- Swinging contact arm of one breaker pole, 100 A continuous.
- Datum: pivot axis, contacts closed; forward is towards the tip, up is away from the fixed contact.
- Pivot: a 3 mm pin in an insulating rotor, between pads 5.3 apart.
- Moving tip: 5 x 7 x 2, centred 27 forward, contact face level with the axis.
- Braid: 7.4 x 4.5, arriving from behind. It ends 3.5 behind the axis, with its top 7.5 up.
- Contact spring: 7.2 outside, 33 N, acting 8.2 from the axis on the side below it. With the contacts open its line slopes 36° to the arm.
- Motion: 36° with the rotor. Within the rotor the arm can turn 30° from its seat to a stop pin; from closed contacts, a fault can throw it the last 24° of that.
- Arc plates: the arm swings in a notch 7.6 wide at its narrow end and may stray 0.9.
- Life 10,000 operations; 300,000 arms a year.

Copper is needed for the current, and a flat shape lets one stroke of the die cut the pivot eye, the tip seat, the braid seat and the spring seat together. The arm is blanked from 5 mm sheet and silver plated.

The beam is 6 high, so 100 / (5 x 6) = 3.3 A/mm². At 5 thick it has (7.6 - 5) / 2 = 1.3 beside it in the arc plates, more than the 0.9 that it can stray. The pivot hole is reamed to 3.05, because looseness there grows towards the tip.

The tip seat lies 2 above the axis, which puts the contact face level with it. The spring then gives 33 x 8.2 / 27 = 10 N at the tips.

Behind the pivot the upper edge steps down 4.5. The braid lies on this ledge with its top flush with the arm.

Below it a tail carries the spring on a flat face sloped to suit its line. A 1.3 lip under the face keeps the coil from slipping off.

The model, in CadQuery:

```python
"""Moving arm."""

import math

import cadquery as cq

PLAY = 0.1


def turn(point, angle):
    x, y = point
    c, s = math.cos(math.radians(angle)), math.sin(math.radians(angle))
    return x * c - y * s, x * s + y * c


CRANK_ON = -27
CRANK_OFF = 15
WIPE = 6
ARM_UP = CRANK_OFF - CRANK_ON - WIPE
ARM_T = 5
ARM_Z = (1.5, 7.5)
ARM_HUB = 4.3
ARM_REACH = 27
MOVING_TIP = cq.Vector(ARM_T, 7, 2)
CONTACT_SPRING = cq.Vector(-5.5, -8.2)
BRAID_T = 4.5
LEDGE = (-9, -3)
DOWEL_D = 3


def about(middle, length):
    return middle - length / 2, middle + length / 2


(low, top), (heel, toe), seat = ARM_Z, about(ARM_REACH, MOVING_TIP.y + PLAY), CONTACT_SPRING.x
tail = [(seat - 4, -11.3), (seat - 1, -13.3), (seat + 1.3, -13.6), (seat + 1.3, -12.6), (seat, -12.2), (seat, -ARM_HUB + 0.3), (0, -ARM_HUB + 0.3)]
outline = [
    (0, low), (heel - 1, low), (heel, MOVING_TIP.z), (toe + 0.3, MOVING_TIP.z), (toe + 0.3, top), (LEDGE[1], top),
    (LEDGE[1], top - BRAID_T), (LEDGE[0] - 0.5, top - BRAID_T), *[turn(p, -ARM_UP) for p in tail],
]

hub = cq.Workplane("YZ").circle(ARM_HUB).extrude(ARM_T / 2, both=True)
dowel = cq.Workplane("YZ").circle((DOWEL_D + PLAY / 2) / 2).extrude(ARM_T / 2, both=True)

arm = (
    cq.Workplane("YZ")
    .polyline(outline)
    .close()
    .extrude(ARM_T / 2, both=True)
    .edges("|X and (not >(0,1,1))")
    .fillet(0.5)
    # the top corner of the toe is rounder
    .edges(">(0,1,1)")
    .fillet(2.5)
    .union(hub)
    .cut(dowel)
)

result = arm
```
